After winding, each stator slot is still open to the rotor, and the two coils in it face each other across a bare lane. Please design what closes the slot and keeps the coils apart.

Distances are from the motor's axis, along the middle of the slot. The slot's insulation has two lips with an opening of up to 3.6 mm between them; their inner edges end at 36.5. Within 2.7 of the middle, the first wires begin at 37.5; farther out they reach down to the lips. The lane between the coils is 3.2 wide at its narrowest and ends at the insulation's floor, at 49.4. The stack is 70 long, and the coils go on past both ends before they turn; there is at least 6 mm free there. It can only go in endwise.

Phase voltage comes from a 560 V link, the winding may reach 155 °C, and resin follows. We need 120,000 a year, 12 to a motor.

One T-shaped section does both jobs, and since it goes in endwise it can be the same all along. So it is extruded in PPSU, which keeps its shape at 155 °C, and cut.

The foot is 5 wide and 0.8 thick, from 36.5 to 37.3. It overlaps the lips by 0.7 mm on each side, so it can't fall toward the rotor, and it stays clear of the first wires. The web is also 0.8 thick and runs out to 49.2, almost to the slot's floor, so the two coils have a wall between them over their whole depth. In a 3.2 mm lane it leaves 1.2 on each side for sliding in and for resin.

The length is 82 mm, 6 past the stack at each end, where the coils still lie side by side. The long edges are rounded, so they slide past the enamel without scraping it. The cut ends stay square, and the foot passes the first wires with only 0.2 mm to spare, so the burr must come off the ends before the wedge is pushed in.

CAD program (build123d, mm):

```python
"""Slot wedge. Slot closure and phase separator in one, pushed along the needle's lane after winding."""

from build123d import *

EDGE = 0.2  # radius of the rounded edges
SHEET = 0.35
SHEETS = 200
STACK = SHEET * SHEETS
WEDGE_T, WEDGE_W, WEDGE_FROM, WEDGE_TO, WEDGE_OUT = 0.8, 5, 36.5, 49.2, 6  # its foot shuts the slot over the liner's lips, its web parts the two coils


def outline(points, plane=Plane.XY):
    """A polygon on the plane; a third number rounds that corner."""
    area = sum(a[0] * b[1] - b[0] * a[1] for a, b in zip(points, points[1:] + points[:1]))
    with BuildSketch(plane) as shape:
        Polygon(*[p[:2] for p in (points if area > 0 else points[::-1])], align=None)
        for p in points:
            if len(p) == 3:
                fillet(shape.vertices().sort_by_distance((p[0], p[1], 0))[0], p[2])
    return shape.sketch


def wedge_profile():
    """A T about +x."""
    half = [(WEDGE_FROM, WEDGE_W / 2, EDGE), (WEDGE_FROM + WEDGE_T, WEDGE_W / 2, EDGE), (WEDGE_FROM + WEDGE_T, WEDGE_T / 2, WEDGE_T / 2), (WEDGE_TO, WEDGE_T / 2, EDGE)]
    return outline(half + [(x, -y, r) for x, y, r in half[::-1]])


with BuildPart() as wedge:
    extrude(wedge_profile(), STACK / 2 + WEDGE_OUT, both=True)

result = wedge.part
```
